Two hydraulic pistons hold a prosthetic ankle at its set angle. Each stands with a ball-shaped steel foot on the foot's base, which rocks ±12.5° under it. A bearing piece is needed between them, in one form for both places. Depths are below the base's deck.

- Ball foot: radius 11, its centre 9.3 above the deck.
- Front pocket: 14.6 mm across, 3.5 deep, with an 8 mm hole in its floor that goes 3.9 deeper.
- Rear pocket: 14.6 across, 7.4 deep. Six disc springs, 14 × 7.2, fill its lowest 3.9 mm and push up with 245 N. They must stay centred and may yield by only 0.3 mm.
- The piece must shift 0.3 mm sideways to follow the ball.
- Load: 7.9 kN in front, 3.7 kN behind. Aluminium pockets.
- 3,000 a year.

Steel rocking slowly under high load calls for bronze, and the form is round, so I turn it from phosphor bronze bar.

The head is 14 mm across and 3.5 high, flush with the deck, with 0.3 mm of float all round. Its cup has the ball's radius of 11 and is 11.75 mm wide at the top. A 4 mm hole runs through the middle. The ball then bears on π/4 × (11.75² − 4²) = 96 mm², so 7.9 kN makes 82 MPa.

A spigot below, 7 mm across and 3.6 long, lets one form serve both pockets. In front it hangs free in the floor's hole, and the head's underside carries the load. Behind, it centres the disc springs and ends 0.3 mm above the floor. Under a heel load the springs yield by that much, and the spigot takes over: 3.7 kN on 21.6 mm² is about 170 MPa.

CAD program (build123d, mm):

```python
"""Piston shoe. z counts up from the underside of its head, which lies 3.5 below the base's deck."""

import math
from typing import NamedTuple
from build123d import *

class Round(NamedTuple):
    """A turned form along z. Outlines are (diameter, z), or (diameter, z, radius) at the end of an arc.
    Grooves are (diameter, from, to); threads are (diameter, pitch, from, to), starting at the free end."""
    outside: list
    inside: list = []
    grooves: list = []
    inner_grooves: list = []
    threads: list = []
    inner_threads: list = []


def rect(a0, a1, b0, b1, radius=0):
    return [(a0, b0, radius), (a1, b0, radius), (a1, b1, radius), (a0, b1, radius)]


UP = (0, 0, 1)
COARSE = {2: 0.4, 2.5: 0.45, 3: 0.5, 4: 0.7, 5: 0.8, 6: 1, 8: 1.25}
LEAD_IN = 0.5
PAD_DROP = 9.3
TIP_RADIUS = 11
SHOE_D = 14
SHOE_HEIGHT = 3.5
SPIGOT_D = 7
SPIGOT_LENGTH = 3.6


def ball_height(d):
    return TIP_RADIUS - math.sqrt(TIP_RADIUS ** 2 - d * d / 4)


SHOE = Round([(SPIGOT_D - 0.4, -SPIGOT_LENGTH), (SPIGOT_D, 0.2 - SPIGOT_LENGTH), (SPIGOT_D, 0), (SHOE_D, 0), (SHOE_D, SHOE_HEIGHT)],
             [(4, -SPIGOT_LENGTH), (4, SHOE_HEIGHT + PAD_DROP - TIP_RADIUS + ball_height(4)), (2 * math.sqrt(TIP_RADIUS ** 2 - PAD_DROP ** 2), SHOE_HEIGHT, TIP_RADIUS)])


def corners(points, close):
    """Lines through points; a third number rounds that corner."""
    spots, edges, count = [Vector(p[0], p[1]) for p in points], [], len(points)
    ends = []
    for k, point in enumerate(points):
        here = spots[k]
        if len(point) < 3 or not point[2]:
            ends.append((here, here))
            continue
        before, after = (spots[k - 1] - here).normalized(), (spots[(k + 1) % count] - here).normalized()
        half = math.acos(before.dot(after)) / 2
        run = point[2] / math.tan(half)
        ends.append((here + before * run, here + after * run))
        edges.append(Edge.make_three_point_arc(ends[-1][0], here + (before + after).normalized() * (point[2] / math.sin(half) - point[2]), ends[-1][1]))
    for (_, a), (b, _) in zip(ends, ends[1:] + ends[:1] if close else ends[1:]):
        if (b - a).length > 1e-6:
            edges.append(Edge.make_line(a, b))
    return Wire.combine(edges)[0]


def outline(points, plane=Plane.XY):
    with BuildSketch(plane) as sketch:
        add(Face(corners(points, True)))
    return sketch.sketch


def rod(at, way, d, length, mode=Mode.ADD):
    add(Solid.make_cylinder(d / 2, length, Plane(at, z_dir=way)), mode=mode)


def drill(holes):
    """Cuts holes; threads are plain, at their major diameter."""
    tools = []
    for hole in holes:
        r = hole.d / 2
        core = r - (hole.pitch or COARSE[hole.d]) / 2 if hole.kind == "tap" else r
        wall = [(hole.sink / 2, 0), (r, hole.sink / 2 - r)] if hole.sink else [(r + LEAD_IN * (hole.kind == "lead"), 0)]
        if hole.kind == "tap" and hole.thread < hole.depth:
            wall += [(r, hole.thread), (core, hole.thread)]
            r = core
        point = 0.6 * r if hole.kind in ("drill", "ream") or hole.kind == "tap" and hole.d < 10 else 0
        section = Face(Wire.make_polygon([(a, 0, b) for a, b in [(0, 0), *wall, (r, hole.depth), (0, hole.depth + point)]]))
        tools.append(Solid.revolve(section, 360, Axis.Z).moved(Plane(hole.at, z_dir=hole.way).location))
        if hole.kind == "ball":
            tools.append(Solid.make_sphere(r, Plane(hole.at, z_dir=hole.way).offset(hole.depth), 0, 90))
    for tool in tools:
        add(tool, mode=Mode.SUBTRACT)


def half_section(line):
    with BuildSketch(Plane.XZ) as sketch:
        with BuildLine():
            for a, b in zip([(0, line[0][1]), *line], [*line, (0, line[-1][1])]):
                if len(b) > 2:
                    RadiusArc((a[0] / 2, a[1]), (b[0] / 2, b[1]), -b[2])
                elif a[:2] != b:
                    Line((a[0] / 2, a[1]), (b[0] / 2, b[1]))
            Line((0, line[-1][1]), (0, line[0][1]))
        make_face()
    return sketch.sketch


def turn(form):
    """Revolves a turned form, and cuts its bore and grooves."""
    revolve(half_section(form.outside), Axis.Z)
    if form.inside:
        revolve(half_section(form.inside), Axis.Z, mode=Mode.SUBTRACT)
    for d, z0, z1 in form.grooves:
        revolve(outline(rect(d / 2, d / 2 + 20, z0, z1), Plane.XZ), Axis.Z, mode=Mode.SUBTRACT)
    for d, z0, z1 in form.inner_grooves:
        rod((0, 0, z0), UP, d, z1 - z0, Mode.SUBTRACT)


form = SHOE
holes = ()

with BuildPart() as part:
    turn(form)
    drill(holes)

result = part.part
```
